The lower end of a finger pump's plunger shuts the outlet against the piston, leads liquid up into the stem and takes the finger's 60 N at the end of the stroke. From the piston's underside at rest, the piston offers a conical seat of 30 degrees to the axis, 3.8 mm across at 0, a 3.1 mm hole and an inner seal against the stem at 3 mm; the stem has a 2.7 mm bore, held to ±0.04 mm, from 4 to 7 mm, with a groove 0.14 mm larger at 5.5 mm, and ends it with a shoulder round a 1.3 mm hole. Below, a spring of 3.3 mm inside and 4.5 mm outside diameter pushes up at −1.4 mm, a floor with a 5.25 mm opening must stop the part after 6 mm at −7.4 mm, and the piston's skirt leaves 6.35 mm of room; 2,000,000 are made a year.

Both valve and column in one piece ask for a stiff moulding, so it is PP.

The head is 5.9 mm across. It clears the piston's skirt and overlaps the floor's opening. A 3 mm spigot below centres the spring.

The cone is 0.06 mm larger than its seat, so the spring presses it in. The mould parts under the head, clear of the cone.

Two opposite 1 mm ports at 1.7 mm lie between the seat and the inner seal. They lead into a 1.3 mm bore that is closed below. Here the section is smallest: 60 N / 3.25 mm² = 18 MPa.

The 2.8 mm shank is pressed 3 mm deep into the 2.7 mm bore, up to the shoulder, and a ring locks in the groove. The shank's diameter is held to ±0.04 mm so that the fit always grips.

The model, in OpenSCAD:

```openscad
// Valve core.

$fn = 96;

LEAD_IN = 0.4;
LAND = 0.3;
LOCK_RING = 0.14;  // on the diameter of the ring and groove that lock the valve core in the stem
VALVE_LIFT = 0.8;
SEAT_ANGLE = 30;
PISTON_T = 1.4;
GLAND_L = 1.8;
VALVE_D = 3.8;
VALVE_PRESS = 0.06;
HEAD_D = 5.9;
HEAD_T = 1;
HEAD_DROP = 0.4;
SPIGOT_D = 3;
SPIGOT_L = 2.5;
SHANK_D = 2.8;
SHANK_BORE = 1.3;
SHANK_GRIP = 3;
PORT_D = 1;
PORT_Z = 1.7;

// The corners, rising, of a ring on a shank of that diameter, or of its groove in a seat.
function lock_ring(d, z) = [[d, z - LEAD_IN], [d + LOCK_RING, z], [d, z + LEAD_IN]];

// The corner at that diameter on the outlet's seat or cone, from the piston's underside.
function valve_cone(d, press = 0) = [d, (VALVE_D + press - d) / 2 / tan(SEAT_ANGLE)];

top = PISTON_T + VALVE_LIFT + GLAND_L + SHANK_GRIP;
head = -HEAD_DROP - HEAD_T;
floor_z = PORT_Z - PORT_D;
tip = head - SPIGOT_L;
cone_d = VALVE_D + VALVE_PRESS + 2 * HEAD_DROP * tan(SEAT_ANGLE);

// Spigot for the spring, head, valve cone and hollow shank, as [diameter, z]
corners = [
    [0, tip], [SPIGOT_D - 1, tip], [SPIGOT_D, head], [HEAD_D, head], [HEAD_D, -HEAD_DROP], [cone_d, -HEAD_DROP],
    valve_cone(SHANK_D, VALVE_PRESS), each lock_ring(SHANK_D, top - SHANK_GRIP / 2),
    [SHANK_D, top - LEAD_IN], [SHANK_D - LAND, top],
    [SHANK_BORE, top], [SHANK_BORE, floor_z], [0, floor_z],
];

module core() {
    rotate_extrude()
        polygon([for (c = corners) [c[0] / 2, c[1]]]);
}

// Outlet ports, between the cone's seat and the piston's inner seal
module ports() {
    translate([0, 0, PORT_Z])
        rotate([0, 90, 0])
            cylinder(h = 2 * SHANK_D, d = PORT_D, center = true);
}

difference() {
    core();
    ports();
}
```
